Rear housing of a servo motor: it carries the rear bearing, brake, encoder and both connectors. 3,000 a year; coolant jets, about 120 °C.

Zero is the joint with the frame, forwards positive, y up. The frame has a 132 bore, 8 deep, and eight M4 threads at (±65.5, ±42.5) and (±42.5, ±65.5). The bearing, 52 across, lies from -7 to 8 and floats against a spring 2.5 thick behind it. The brake, 114 across with a 62 bore, seats at -8 on four M5 screws, 102 circle, at 65° and every 90°. The motor's leads pass at 110°, between radius 40 and 54. The encoder, 50 across, spans -17.3 to -40.3 and hangs on two M3 points at -17, radius 35, at 60° and 240°. A board needs M3 points at (51, ±10), -21; an earth lug needs M4.

On top sit connectors 38 square (x -19, z -20.5) and 27 square (x 23, z -17). The first has four M4 screws on a 31 square round an O-ring of 29 bore, the second four M3 on a 21 square round one of 18. The encoder must be reachable from behind.

One casting can hold all of this in line, so I use a gravity die in A356 and machine the seats and joint faces. Spigot, bearing bore and brake seat face forwards and are cut from that side.

The length is 42 mm: the larger connector needs 38, and the encoder then ends 1.7 mm inside the rim. A cross wall from -8 to -13 divides brake from encoder. Its boss, turned to 61.8 mm, centres the brake outside and takes the bearing inside, in a 52.02 mm bore where the ring can slide. A 30 x 19 mm window passes the leads. Cast posts carry encoder, board and earth lug at their own heights.

The connectors share a flat pad 77 mm wide, 76 mm above the axis, with blind threads so that no screw leaks. The back is open for the encoder; its rim has an O-ring groove, with eight M3 threads outside it in tapering ribs.

CAD program (build123d, mm):

```python
"""Rear bell.

The part's zero is its joint with the frame. Stations, the sizes named at or *_at, are measured
from the motor's mounting face instead, 288 in front of that joint.
"""

from math import cos, hypot, radians, sin, tan
from types import SimpleNamespace
from build123d import *

tap_drill = {3: 2.5, 4: 3.3, 5: 4.2, 6: 5.0, 12: 10.2}
pitch = {3: 0.5, 4: 0.7, 5: 0.8, 6: 1.0, 12: 1.75}
clear = {3: 3.4, 4: 4.5, 5: 5.5, 6: 6.6}
run_out = 3  # pitches of drilled hole under a blind thread
lead_in = 0.5
spigot_play = 0.05
stock = 1.0  # on the machined faces of castings
cast_draft, cast_fillet = 2, 1.5
frame_size = 143.5
half = frame_size / 2
ledge = 48.5
rib_edge = 35.5
groove_angle = 25
edge_r, notch_r, rib_r, groove_r = 1.5, 7, 4, 2
frame_length = 274
register_d = 132
tie_screw = (65.5, 42.5)
spigot_length = 7
gland_from, gland_width, gland_depth = 2, 2.8, 1.6
flange_thickness = 14
frame_at = -flange_thickness - frame_length
bell_flange, bell_length = 4.5, 42
bell_lug_edge, bell_belly = 26, 17
cover_screw = (65.5, 29)
bell_root = dict(radius=71, lobe_at=(63.8, 29.5), lobe_r=7.5, blend=3)
bell_rim = dict(radius=69, lobe_at=cover_screw, lobe_r=4, blend=16)
pad_width, pad_top, pad_blend = 77, 76, 5
bell_room_d, bell_recess_d = 126, 120
brake_seat, bell_floor = 8, 13
rear_boss_d, rear_boss_height = 62, 9
brake_pilot_play = 0.2
rear_bearing = (25, 52, 15)  # 6205
rear_bearing_at = -295
preload_gap, shaft_hole_d = 2.5, 38
window, window_r, window_offset = (30, 19), 5, 46.5
post_d, encoder_post, board_post, earth_post = 8, 17, 21, 19
cover_tap = 7
earth_stud = (-36, 12)
cover_seal_d, cover_gland_width, cover_gland_depth = 130, 2.2, 1.15
power = SimpleNamespace(
    at=-308.5, offset=-19, flange=38, flange_height=6.5, screw=4, screw_pitch=31, screw_length=12, tap=7,
    neck_d=37, neck_top=17.5, waist_d=31, way_d=26, foot=20, axis=41, column_d=35, spine=3, cheek=18,
    barrel_d=43.5, barrel_from=33, barrel_to=48, nose_to=72.5, thread=40, pitch=1.5, mouth_d=35,
    insert=18, contact=14, seal_d=29, port_d=20, port_at=-312, port_depth=22)
feedback = SimpleNamespace(
    at=-305, offset=23, flange=27, flange_height=4, screw=3, screw_pitch=21, screw_length=10, tap=7,
    neck_d=26, neck_top=9, waist_d=20, way_d=16, foot=11, axis=28, column_d=24, spine=2, cheek=12,
    barrel_d=27, barrel_from=19, barrel_to=24, nose_to=42, thread=23, pitch=1, mouth_d=19,
    insert=12, contact=7, seal_d=18, port_d=10, port_at=-307.5, port_depth=22)
slip = 0.02
brake_turn = 20  # brings the brake's notch for the motor's leads under the power connector
brake_circle = 102
brake_screw_angles = (45, 135, 225, 315)
tether_span = 70
tether_angle = 60
board_offset = 42
board_holes = [(-9, 10), (-9, -10)]


def polar(radius, angle):
    return radius * cos(radians(angle)), radius * sin(radians(angle))


def turned(point, angle):
    return tuple(Vector(point).rotate(Axis.Z, angle))[:2]


def eightfold(point):
    """A point beside one corner of the square, and its seven mirror images."""
    return [turned(p, angle) for angle in range(0, 360, 90) for p in (point, point[::-1])]


def half_section(points):
    """A face of (radius, z) points, to revolve about Z."""
    with BuildSketch(Plane.XZ) as section:
        Polygon(*points, align=None)
    return section.sketch


def ring_section(bore, outside, z0, z1):
    return half_section([(bore / 2, z0), (outside / 2, z0), (outside / 2, z1), (bore / 2, z1)])


def tapped(size, depth):
    """The room of a blind tapped hole, from z = 0 down."""
    with BuildPart() as hole:
        core, floor = tap_drill[size] / 2, depth + run_out * pitch[size]
        revolve(half_section([(0, 0), (size / 2, 0), (size / 2, -depth), (core, -depth), (core, -floor), (0, -floor - core * tan(radians(20)))]), Axis.Z)
    return hole.part


def underside(points, z):
    """Places on a face that looks toward -Z."""
    return [Location((x, y, z), (180, 0, 0)) for x, y in points]


def corners_at(sketch, *points):
    """The sketch's vertices at these points and at their mirror images."""
    return [v for v in sketch.vertices() if any(hypot(abs(v.X) - x, abs(v.Y) - y) < 0.01 for x, y in points)]


def edges_at(part, z, d=None):
    """The round edges at one height; with d, only those near that diameter."""
    edges = part.edges().filter_by(GeomType.CIRCLE).filter_by_position(Axis.Z, z - 0.01, z + 0.01)
    return [edge for edge in edges if d is None or abs(edge.radius - d / 2) < 2 * stock]


STANDING = (Align.CENTER, Align.CENTER, Align.MIN)
HANGING = (Align.CENTER, Align.CENTER, Align.MAX)
brake_taps = [polar(brake_circle / 2, angle) for angle in brake_screw_angles]
brake_screws = [turned(point, brake_turn) for point in brake_taps]
encoder_posts = [polar(tether_span / 2, tether_angle + angle) for angle in (0, 180)]
board_posts = [(board_offset - x, y) for x, y in board_holes]
spring_floor = rear_bearing_at - preload_gap - frame_at


def frame_outline(edge=rib_edge, belly=groove_angle):
    """A square with notched corners; each upright side has a round belly between two ribs, top and bottom are flat."""
    root = polar(half, belly)
    with BuildSketch() as outline:
        with BuildLine():
            side = [root, (half, edge), (half, ledge), (ledge, ledge), (ledge, half)]
            Polyline(*side, *[(-x, y) for x, y in reversed(side)])
            mirror(about=Plane.XZ)
            for angle in (0, 180):
                CenterArc((0, 0), half, angle - belly, 2 * belly)
        make_face()
        fillet(corners_at(outline, (half, ledge), (ledge, half)), edge_r)
        fillet(corners_at(outline, (ledge, ledge)), notch_r)
        fillet(corners_at(outline, (half, edge)), rib_r)
        fillet(corners_at(outline, root), groove_r)
    return outline.sketch


def spigot_profile(face, way):
    """A spigot with its O-ring gland and lead-in: (radius, z) from the joint face to the tip."""
    r, root = (register_d - spigot_play) / 2, register_d / 2 - gland_depth
    steps = [(r, 0), (r, gland_from), (root, gland_from), (root, gland_from + gland_width), (r, gland_from + gland_width),
             (r, spigot_length - lead_in), (r - lead_in, spigot_length)]
    return [(radius, face + way * z) for radius, z in steps]


def bell_outline(radius, lobe_at, lobe_r, blend):
    """The bell's round wall with its eight screw ribs blended in."""
    with BuildSketch() as outline:
        Circle(radius)
        for point in eightfold(lobe_at):
            with Locations(Plane(point, x_dir=-Vector(point), z_dir=(0, 0, 1))):
                Circle(lobe_r)
        fillet([v for v in outline.vertices() if abs(v.Y) > lobe_r], blend)
    return outline.sketch


def bell_casting():
    rim, outline = -bell_length - stock, frame_outline(bell_lug_edge, bell_belly)
    with BuildPart() as casting:
        lean = (stock + bell_flange) * tan(radians(cast_draft))
        loft([Pos(Z=stock) * outline, Pos(Z=-bell_flange) * offset(outline, -lean, mode=Mode.PRIVATE)], ruled=True)
        loft([Pos(Z=-bell_flange) * bell_outline(**bell_root), Pos(Z=rim) * bell_outline(**bell_rim)], ruled=True)
        # Connector pad
        with BuildSketch(Plane.XY.offset(stock)):
            with Locations((0, pad_top + 1.5 * stock)):
                Rectangle(pad_width, pad_top / 2, align=(Align.CENTER, Align.MAX))
        extrude(amount=rim - stock, taper=cast_draft / 2)
        feet = [edge for edge in casting.edges() if abs(abs(edge.center().X) - pad_width / 2) < stock and ledge < edge.center().Y < tie_screw[0]]
        fillet([edge for edge in feet if edge.length > bell_length / 2], pad_blend)
        # Spigot, brake recess and bearing boss
        with BuildSketch(Plane.XY.offset(stock)):
            Circle(register_d / 2 + stock)
        extrude(amount=spigot_length, taper=cast_draft)
        with BuildSketch(Plane.XY.offset(spigot_length + stock)):
            Circle(bell_recess_d / 2 - stock / 2)
        extrude(amount=-spigot_length - brake_seat, taper=cast_draft, mode=Mode.SUBTRACT)
        with BuildSketch(Plane.XY.offset(stock - brake_seat)):
            Circle(rear_boss_d / 2 + stock)
        extrude(amount=brake_seat + rear_boss_height, taper=cast_draft)
        with BuildSketch(Plane.XY.offset(rear_boss_height + stock)):
            Circle(rear_bearing[1] / 2 - stock)
        extrude(amount=spring_floor - rear_boss_height, taper=cast_draft, mode=Mode.SUBTRACT)
        for z, d in ((stock, register_d), (stock - brake_seat, None), (spring_floor + stock, None)):
            fillet(edges_at(casting, z, d), cast_fillet)
        # Encoder room with its posts, shaft hole and cable window
        with BuildSketch(Plane.XY.offset(rim)):
            Circle(bell_room_d / 2)
        extrude(amount=-bell_floor - rim, taper=cast_draft, mode=Mode.SUBTRACT)
        fillet(edges_at(casting, -bell_floor), 2 * cast_fillet)
        for places, top in ((encoder_posts, encoder_post), (board_posts, board_post), ([earth_stud], earth_post)):
            with BuildSketch(Plane.XY.offset(-top - stock)):
                with Locations(places):
                    Circle(post_d / 2)
            extrude(amount=top + stock - bell_floor, taper=-2 * cast_draft)
        fillet(edges_at(casting, -bell_floor, post_d), cast_fillet)
        with BuildSketch(Plane.XY.offset(stock - brake_seat)):
            Circle(shaft_hole_d / 2)
            with Locations(polar(window_offset, 90 + brake_turn)):
                RectangleRounded(*window, window_r, rotation=brake_turn)
        extrude(amount=brake_seat - stock - bell_floor, taper=cast_draft, mode=Mode.SUBTRACT)
    return casting.part


def rear_bearing_bore():
    seat = (rear_bearing[1] + slip) / 2  # H7: the outer ring floats
    return [(seat + lead_in, rear_boss_height), (seat, rear_boss_height - lead_in), (seat, spring_floor)]


def receptacle_screws(size):
    """The four screws of a receptacle: (offset, station)."""
    return [(size.offset + i * size.screw_pitch / 2, size.at + j * size.screw_pitch / 2) for i, j in ((1, 1), (1, -1), (-1, -1), (-1, 1))]


def on_pad(offset, at):
    return Location((offset, pad_top, at - frame_at), (-90, 0, 0))


far, boss, recess = frame_size, (rear_boss_d - brake_pilot_play) / 2, bell_recess_d / 2
with BuildPart() as bell:
    add(bell_casting())
    # Joint face, spigot, brake seat, brake pilot and bearing bore
    revolve(half_section([(far, 0), *spigot_profile(0, 1), (recess, spigot_length), (recess, -brake_seat), (boss, -brake_seat),
                          (boss, rear_boss_height - lead_in), (boss - lead_in, rear_boss_height), *rear_bearing_bore(),
                          (0, spring_floor), (0, far), (far, far)]), Axis.Z, mode=Mode.SUBTRACT)
    # Rim, pad, the gland of the cover's O-ring and the tops of the posts
    with Locations((0, 0, -bell_length)):
        Cylinder(far, 2 * stock, align=HANGING, mode=Mode.SUBTRACT)
    with Locations(on_pad(0, frame_at)):
        Box(far, far, 2 * stock, align=STANDING, mode=Mode.SUBTRACT)
    revolve(ring_section(cover_seal_d, cover_seal_d + 2 * cover_gland_width, -bell_length, cover_gland_depth - bell_length), Axis.Z, mode=Mode.SUBTRACT)
    for places, top, size in ((encoder_posts, encoder_post, 3), (board_posts, board_post, 3), ([earth_stud], earth_post, 4)):
        with Locations(underside(places, -top)):
            Cylinder(post_d * 0.6, 2 * stock, align=STANDING, mode=Mode.SUBTRACT)
            Cylinder(size / 2, top - brake_seat, align=HANGING, mode=Mode.SUBTRACT)
    with Locations(eightfold(tie_screw)):
        Hole(clear[4] / 2)
    with Locations(brake_screws):
        Hole(clear[5] / 2)
    with Locations(underside(eightfold(cover_screw), -bell_length)):
        add(tapped(3, cover_tap), mode=Mode.SUBTRACT)
    for size in (power, feedback):
        with Locations(on_pad(size.offset, size.port_at)):
            Cylinder(size.port_d / 2, size.port_depth, align=HANGING, mode=Mode.SUBTRACT)
        with Locations([on_pad(*place) for place in receptacle_screws(size)]):
            add(tapped(size.screw, size.tap), mode=Mode.SUBTRACT)

result = bell.part
```
